- Function: the pin by which a push link tilts the launch head of a ball machine.
- Datum: outer face of the head's side plate, distances outward.
- Plate: 5 thick, hole 6.2, placed 80 from the tilt axis. Behind the plate 17 is free before a spinning wheel.
- A fixed frame wall stands from 12 to 14 out. The post travels in its curved slot, 14 wide, whose ends are the emergency stops.
- Link: turns on a shoulder screw 8 x 10 with M6 thread that seats 22 out; the link's middle is 25.75 out.
- Torque about the tilt axis, in mid-travel: 6.5 N m in work, 13 N m at most.
- The link is driven by a crank 38 long, whose motor gives 7 N m at most. At the lower emergency stop the crank stands only 23.5 degrees from the link's line, so the link's force is highest there.
- Vibration from the wheels; dry air.
- 3,000 a year.

In mid-travel, with the link square to its lever, 13 N m take a force of 13 / 0.08 = 163 N in the link. At the lower stop the motor can make it 7 / (0.038 x sin 23.5°) = 460 N, 25.75 out from the plate. Even without the stop's support, a 12 mm post then has 460 x 25.75 / 170 = 70 MPa at its root, so strength is ample. The diameter is set by the slot instead: 12 in 14 leaves 1 on each side.

The post is 22 long, which brings the link out past the frame wall. Its outer end is tapped M6, 14 deep, for the shoulder screw.

The inner end is an M6 stud, 14 long. It passes the plate and takes a lock nut, and it reaches only 9 into the 17 that is free beside the wheel. The post's shoulder bears on the plate, so the stud works in tension: 460 x 25.75 / 6 = 1,970 N, or 98 MPa. A 3 mm hexagon socket in the stud's end holds it against turning.

It is turned from free-cutting steel and zinc-plated.

The part in FreeCAD (millimetres):

```python
"""Link post."""

import math
import FreeCAD as App
import Part
from FreeCAD import Vector

DOWN = Vector(0, 0, -1)
PITCH = {3: 0.5, 4: 0.7, 5: 0.8, 6: 1, 8: 1.25, 10: 1.5}
TIE_THREAD = 14
POST_D = 12
POST_L = 22
POST_STUD = 14


def tan(degrees):
    return math.tan(math.radians(degrees))


FLIP = App.Rotation(Vector(1, 0, 0), 180)


def stepped(steps, z=0, edge=0.5):
    cylinders = []
    for diameter, length in steps:
        cylinders.append(Part.makeCylinder(diameter / 2, length, Vector(0, 0, z)))
        z += length
    shaft = cylinders[0].multiFuse(cylinders[1:]).removeSplitter()
    rims = [e for e in shaft.Edges if isinstance(e.Curve, Part.Circle)]
    rims.sort(key=lambda e: e.Curve.Center.z)
    return shaft.makeChamfer(edge, [rims[0], rims[-1]])


def tapped(shape, place, thread, depth):
    """Subtracts a blind thread at its major diameter, and the drill's hole beyond it."""
    core = thread - PITCH[thread]
    hole = Part.makeCylinder(thread / 2, depth, Vector(0, 0, 0), DOWN)
    drill = Part.makeCylinder(core / 2, depth + 3, Vector(0, 0, 0), DOWN)
    tip = Part.makeCone(core / 2, 0, core / 2 / tan(59), Vector(0, 0, -depth - 3), DOWN)
    tool = hole.multiFuse([drill, tip])
    return shape.cut(tool.transformed(place.toMatrix()))


def key_socket(shape, place, flats, depth):
    """Subtracts a hexagon socket, by which a stud is held while its nut goes on, and the drill's hole beyond it."""
    radius = flats / 2 / math.cos(math.radians(30))
    corners = [
        Vector(radius * math.cos(math.radians(a)), radius * math.sin(math.radians(a)), 0)
        for a in range(0, 360, 60)
    ]
    hexagon = Part.Face(Part.makePolygon(corners + corners[:1]))
    socket = hexagon.extrude(Vector(0, 0, -depth))
    drill = Part.makeCylinder((flats - 0.1) / 2, depth + 1.5, Vector(0, 0, 0), DOWN)
    tool = socket.fuse(drill)
    return shape.cut(tool.transformed(place.toMatrix()))


POST_KEY = (3, 3.5)
POST_STEPS = [(6, POST_STUD), (POST_D, POST_L)]

post = stepped(POST_STEPS, -POST_STUD)  # M6
post = tapped(post, App.Placement(Vector(0, 0, POST_L), App.Rotation()), 6, TIE_THREAD)
post = key_socket(post, App.Placement(Vector(0, 0, -POST_STUD), FLIP), *POST_KEY)

result = post.removeSplitter()
Part.show(result)
```
